Design the lower half of a desk robot's bin. Measure from the desk, with x to the side and y to the back. The bin's outside is an ellipsoid with half axes 165, 220 and 112 mm about (0, 12, 100).

- The upper shell meets yours at z = 100, with screws from below at (±151, 78) and (±68, 204).
- A clear nose laps it by 6 mm along a plane through y = -126, z = 100 that leans back 35°.
- The deck's underside is at z = 127.5 over (±55, 52) and (±55, 82), where M3 screws go up into a 0.85 kg figure.
- A 2.5 mm bulkhead, leaning 14°, lands on the floor near y = 34.
- Each wing takes two screws from inside, at y = -56, z = 85 and y = 8, z = 70.
- Rubber pads 8 mm high go underneath.

It holds 1 kg of lighters, each at least 10 mm thick. Most of a spilt drink should run out. We need 5,000 a year.

The shell has bosses, laps and pillars all over, and 5,000 a year pays for a mould, so it is injection moulded in ABS with a 2.5 mm wall. The seam lies at the hull's widest level, so the shell draws freely. Slides form the nose's lap and the wing screws' holes.

Four pillars carry deck and figure. They are 14 mm across at the top, hollow from below with walls of about 2 mm, so they don't sink and the M3 screws reach their seats.

The wing screws tilt 8°. A level driver at z = 70 would hit the far rim at 101.5; tilted, it passes there at about 115.

The keel is flat at z = 8 for the pads. Two low ribs hold the bulkhead's foot. A slot of 88 x 8 mm ahead of the keel lets liquid out but no lighter. Its edge is about 1.7 mm above a floor of some 380 cm², so about 60 ml stays; of a 0.2 l drink, about two thirds runs out. Some 40 ml lies ahead of the bulkhead and can be wiped; some 20 ml seeps past the bulkhead's ends, where no cloth reaches.

CAD program (CadQuery, mm):

```python
"""Lower hull."""

import math
import cadquery as cq

BIN_WALL = 2.5
DRAFT, RIB_DRAFT = 1, 0.6
RIB = 1.3  # at its tip
LIP, LIP_PLAY = 1.5, 0.05  # half lap of a seam
BOSS = 5.5
CLEAR = 2.9
BIG_CLEAR = 3.3
WELL, WELL_WALL, WELL_FLOOR = 6, 1.5, 2  # sunk seat of a screw's head
HULL_HALF = (165, 220, 112)
HULL_Y, HULL_Z, KEEL_Z = 12, 100, 8
NOSE_Y, NOSE_LEAN, NOSE_LAP = -126, 35, 6
DRAIN_Y, DRAIN = -122, (88, 8)  # narrower than a lighter is thick
HULL_SCREWS = [(s * x, y) for s in (-1, 1) for x, y in ((151, 78), (68, 204))]
PILLAR, PILLAR_WALL = 14, 2
DECK_Z = 132
DECK_Y = 2
BULKHEAD_LEAN, BULKHEAD_FOOT = 14, 3
WING_SCREWS, WING_SCREW_TILT = [(-56, 85), (8, 70)], 8  # y, z; so tilted that a straight driver passes over the far rim
FIGURE_Y, FIGURE_Z = 80, 130
INSERTS = [(s * 55, y) for s in (-1, 1) for y in (-28, 2)]
BACK = (0, 1, 0)


def tan(angle):
    return math.tan(math.radians(angle))


def level(z):
    return cq.Plane((0, 0, z), (1, 0, 0), (0, 0, 1))


def beyond(plane, offset=0):
    """All that lies on the side to which a plane looks."""
    return cq.Workplane(plane).workplane(offset=offset).box(1200, 1200, 600, centered=(True, True, False))


def peg(root, tip, d, draft=RIB_DRAFT):
    """A round post or core pin, d across at its tip."""
    root = cq.Vector(root)
    way = cq.Vector(tip) - root
    if draft:
        return cq.Solid.makeCone(d / 2 + way.Length * tan(draft), d / 2, way.Length, root, way)
    return cq.Solid.makeCylinder(d / 2, way.Length, root, way)


def fin(root, tip, wide, high, draft=RIB_DRAFT):
    """An upright rib or pad, wide along x and high along y at its tip."""
    length = (cq.Vector(tip) - cq.Vector(root)).Length
    grow = 2 * length * tan(draft)
    return (
        cq.Workplane("XY", origin=root)
        .rect(wide + grow, high + grow)
        .workplane(offset=length)
        .rect(wide, high)
        .loft(ruled=True)
    )


def oval(half, at=(0, 0, 0), inset=0):
    """An ellipsoid with these half axes."""
    ball = cq.Solid.makeSphere(1, angleDegrees1=-90, angleDegrees2=90)
    ball = ball.rotate(cq.Vector(0, 0, 0), cq.Vector(0, 0, 1), 90)
    matrix = cq.Matrix([[float((h - inset) * (i == j)) for j in range(3)] + [float(at[i])] for i, h in enumerate(half)])
    return cq.Workplane(obj=ball.transformGeometry(matrix))


SEAM = level(HULL_Z)
NOSE = cq.Plane((0, NOSE_Y, HULL_Z), (1, 0, 0), (0, -1, tan(NOSE_LEAN)))
FLOOR_Z = KEEL_Z + BIN_WALL
DECK_UNDER = DECK_Z - BIN_WALL
PILLARS = [(x, y + FIGURE_Y) for x, y in INSERTS]
PILLAR_TOP = FIGURE_Z - BIN_WALL
BULKHEAD_Y, BULKHEAD_Z = DECK_Y + BIN_WALL + 0.1, DECK_UNDER - 0.7
BULKHEAD_FOOT_Y = BULKHEAD_Y + (BULKHEAD_Z - FLOOR_Z) * tan(BULKHEAD_LEAN)


def hull(inset=0):
    return oval(HULL_HALF, (0, HULL_Y, HULL_Z), inset).intersect(beyond(level(KEEL_Z + inset)))


def hull_x(y, z, inset=0):
    a, b, c = (h - inset for h in HULL_HALF)
    return a * math.sqrt(1 - ((y - HULL_Y) / b) ** 2 - ((z - HULL_Z) / c) ** 2)


def wing_seat(side, y, z):
    """Where a wing screw's head bears inside the hull; z points out along the screw."""
    x = math.floor(hull_x(y + math.copysign(3, y - HULL_Y), z - 3, BIN_WALL))
    return cq.Plane((side * x, y, z), BACK, (side, 0, -tan(WING_SCREW_TILT)))


def wing_hole(seat):
    """The hole through a pad lies level, as its slide draws, and is wide enough for the tilted screw."""
    middle, reach = seat.toWorldCoords((0, 0, WELL_FLOOR / 2)), cq.Vector(WELL_FLOOR, 0, 0)
    return peg(middle - reach, middle + reach, CLEAR + 0.3, 0)


skin = hull(BIN_WALL / 3)
part = (
    hull()
    .cut(beyond(SEAM, LIP))
    .cut(beyond(NOSE, NOSE_LAP))
    .cut(hull(BIN_WALL))
    .cut(beyond(SEAM).union(beyond(NOSE)).cut(hull(BIN_WALL / 2 + LIP_PLAY)))
    .cut(cq.Workplane("XY", origin=(0, DRAIN_Y, 0)).slot2D(*DRAIN).extrude(30))
)

for x, y in PILLARS:  # hollow pillars carry deck and figure
    part = (
        part.union(peg((x, y, FLOOR_Z - 1), (x, y, PILLAR_TOP), PILLAR, DRAFT))
        .cut(peg((x, y, 0), (x, y, PILLAR_TOP - BIN_WALL), PILLAR - 2 * PILLAR_WALL, DRAFT))
        .cut(peg((x, y, PILLAR_TOP - 5), (x, y, PILLAR_TOP), BIG_CLEAR, 0))
    )

for x, y in HULL_SCREWS:
    post = peg((x, y, 40), (x, y, HULL_Z), WELL + 0.5 + 2 * WELL_WALL)
    part = (
        part.union(hull(BIN_WALL * 0.7).intersect(post))
        .cut(peg((x, y, 20), (x, y, HULL_Z - BIN_WALL), WELL + 0.5))
        .cut(peg((x, y, HULL_Z - 5), (x, y, HULL_Z + 0.1), BIG_CLEAR, 0))
    )

for side in (-1, 1):  # pads for the wings' screws, with sockets for their bosses
    for y, z in WING_SCREWS:
        seat = wing_seat(side, y, z)
        pad = fin(seat.origin - cq.Vector(0, 0, 35), seat.origin + cq.Vector(0, 0, 4.5), 30, 8.5)
        socket = peg(
            seat.toWorldCoords((0, 0, 15)),
            seat.toWorldCoords((0, 0, WELL_FLOOR)),
            BOSS + 0.3,
            WING_SCREW_TILT + 2,
        )
        part = part.union(pad.intersect(beyond(seat)).intersect(skin)).cut(socket).cut(wing_hole(seat))

before = BULKHEAD_FOOT_Y - BULKHEAD_FOOT * tan(BULKHEAD_LEAN) - RIB / 2 - 0.05
behind = BULKHEAD_FOOT_Y + BIN_WALL + RIB / 2 + 0.15
for y in (before, behind):  # groove for the bulkhead's foot
    part = part.union(fin((0, y, FLOOR_Z - 1), (0, y, FLOOR_Z + BULKHEAD_FOOT), 44, RIB))

result = part
```
